On each side of a patient's thigh, a straight member links the post that carries the hip hinge to a crosspiece nearer the knee. Both have Ø16 sockets on one axis: the post's runs right through its 32 mm, and the crosspiece's is 26 mm deep from a face 145 mm from the post's centre. Upright 4 mm pins hold it, one at the post's centre and one 160 mm from there. The hip hinge stands 79 mm above this axis and is pushed with 790 N along it, away from the crosspiece, and bears 70 N of the leg's and the frame's weight; a soft mattress may give no support. Foam covers the free length. The yearly need is 400.

The push acts 79 mm above the axis, so this is a beam: 790 N × 79 mm = 62.4 N m. The weight bends it the same way, most at the crosspiece's face: 70 N × 145 mm = 10.2 N m, which makes 72.6 N m. Precision tube of 16 × 2 mm has a section modulus of 275 mm³ and sees 264 MPa. S355 carries that with a factor of about 1.3. A solid bar would lower the stress by about a third but weigh more than twice as much, and someone carries this machine.

The tube is 186 mm long. It starts 1 mm inside the post's outer face, so no edge stands out toward the patient, and it fills the crosspiece's socket to the floor.

Both 4 mm holes lie inside the sockets, away from the free length where the bending is carried. They are drilled through both walls in one jig, which keeps them parallel and 160 mm apart. The tube is sawn to length and powder-coated except at its ends, where a coating would spoil the fit.

The model, in OpenSCAD:

```openscad
// Hip tube. From the post, x = 0, to the yoke

$fn = 96;

TUBE_D = 16;
TUBE_WALL = 2;
CROSS_PIN_D = 4;
POST_T = 32;
YOKE_X = 160;
YOKE_T = 30;
YOKE_SEAT = 26;

eps = 0.1;

start = 1 - POST_T / 2;
end = YOKE_X - YOKE_T / 2 + YOKE_SEAT;

module tube() {
    difference() {
        translate([start, 0, 0])
            rotate([90, 0, 90])
                linear_extrude(end - start)
                    difference() {
                        circle(d = TUBE_D);
                        circle(d = TUBE_D - 2 * TUBE_WALL);
                    }
        for (x = [0, YOKE_X])
            translate([x, 0, 0])
                cylinder(d = CROSS_PIN_D, h = TUBE_D + 2 * eps, center = true);
    }
}

tube();
```
